- One side of an open box that feeds small steel parts on to a plate in front of it.
- The box holds 2 kg of parts, about 0.8 litre, between sides 201 apart. It tips back 19° and shakes sideways at 30 m/s².
- Datum: the floor's top face at its front edge. The floor is 188 long; M4 screws come up through it 25 and 135 from the front.
- A back wall closes the rear end, with M4 screws 12 and 38 above the floor.
- Outside, a fixed tray wall stands 125 mm from the box's centre line at its outer face and 113 at its inner face.
- Parts flow past the front edge in both directions.
- Left and right sides: 1,200 a year in all.

Height comes first. Tipped back 19°, the heap forms a wedge against the back wall: 0.8 litre over a width of 201 stands about 52 mm deep. I make the side 64 high, which leaves 12 mm for parts that hop.

Sideways, 2 kg × 30 m/s² gives 60 N near 20 mm up, or 1.2 N m at the foot. Laminate of 12 mm fills most of the 12.5 between parts and tray wall. If the two floor screws held it alone, each would see 1,200 / 6 / 2 = 100 N; the two screws from the back wall help.

The board is 188 long, as the floor is, and its lower and rear edges are tapped M4, 10 deep. At the front both upright edges have 2 mm chamfers, so parts don't catch there. Chamfers and threads are symmetrical about mid thickness, and the same board serves left and right.

CAD program (CadQuery, mm):

```python
"""Reservoir side."""

import cadquery as cq

PITCH = {3: 0.5, 4: 0.7, 5: 0.8, 6: 1, 8: 1.25, 10: 1.5, 12: 1.75, 16: 2}
TAP_DRILL = {3: 2.5, 4: 3.3, 5: 4.2, 6: 5, 8: 6.8, 10: 8.5, 12: 10.2, 16: 14}
BOARD = 12
WALL_BEVEL = 2
RES_L, RES_H = 200, 76
RES_SIDE_SCREWS = (25, 135)
END_SCREWS = (24, 50)


def tapped(places, d, depth):
    """A blind thread, drilled three pitches deeper."""
    return places.cboreHole(TAP_DRILL[d], d, depth, depth + 3 * PITCH[d])


def box_side(sole, height, side_screws):
    """From the end wall at x = 0, along the points of its sole; it stands on the floor at y = 0."""
    board = (
        cq.Workplane("XY")
        .polyline([(0, 0), *sole, (sole[-1][0], height - BOARD), (0, height - BOARD)])
        .close()
        .extrude(BOARD)
    )
    end = board.copyWorkplane(cq.Workplane("ZY"))
    board = tapped(end.pushPoints([(BOARD / 2, z - BOARD) for z in END_SCREWS]), 4, 10)
    front = board.copyWorkplane(cq.Workplane("XZ"))
    return tapped(front.pushPoints([(x, BOARD / 2) for x in side_screws]), 4, 10)


board = box_side([(RES_L - BOARD, 0)], RES_H, [RES_L - BOARD - y for y in RES_SIDE_SCREWS])

result = board.edges("|Y and >X").chamfer(WALL_BEVEL)
```
